A clear cover for the middle of a toy's wheel, lit from behind by a flashing lamp. Two per toy, 200,000 a year.

It drops into the wheel from outside. Heights are from the ledge it sits on. The wheel is black ABS, bored 46 across for the first 2.9 and wider above. The ledge is 1.4 wide. In the middle a hub ring, 7.8 across and bored 5, stands 3.5 high. The wheel's outer face is at 4.5, and the cover may rise to 6.

A child will press a thumb on it with 30 N, and will try to pick it out, so it must be fixed for good and leave no edge to lift. No gate mark may show or hold it off its seat.

Polystyrene would be clear enough but brittle under a thumb, so this is the transparent grade of ABS. It also bonds to the ABS wheel with solvent cement.

The rim is 45.5 across, which leaves 0.24 all round for cement, and it stands upright for 2.4, inside the bore. From there one smooth curve runs up to the crown at 5.0, so no edge offers a grip.

The wall is 1.2 at the crown. The crown's inside lies at 3.8, 0.3 above the hub ring: under a thumb the dome gives by that much and then rests on the ring, at about 1 MPa.

The mould parts on the rim, where the wheel hides the line. One small flat on the rim takes the gate. It lies 22.5 from the centre, so a stub of 0.5 ends at 23.0 and still goes into the bore.

The part in build123d (millimetres):

```python
"""Hub dome."""

from build123d import *

CEMENT = 0.12  # room for solvent cement round a spigot
GATE_STUB = 0.5
WHEEL_W = 20
DOME_R = 23
DOME_SEAT = 15.5
DOME_WALL = 1.2


def side_plane(x):
    """Sketches on it are drawn in y and z."""
    return Plane.YZ.offset(x)


r, top = DOME_R - 2 * CEMENT, WHEEL_W + 0.5 - DOME_SEAT
with BuildPart() as dome:
    with BuildSketch(Plane.XZ):
        with BuildLine():
            Polyline((r - 1.3, 1.3), (r - 1.25, 0), (r - 0.3, 0), (r, 0.3), (r, 2.4))
            TangentArc((1, top), (r, 2.4), tangent=(1, 0))
            Polyline((1, top), (0, top), (0, top - DOME_WALL), (1, top - DOME_WALL))
            TangentArc((1, top - DOME_WALL), (r - 1.3, 1.3), tangent=(1, 0))
        make_face()
    revolve(axis=Axis.Z)
    split(bisect_by=side_plane(DOME_R - GATE_STUB), keep=Keep.BOTTOM)  # flat for the gate, sunk in the wheel's seat

result = dome.part
```
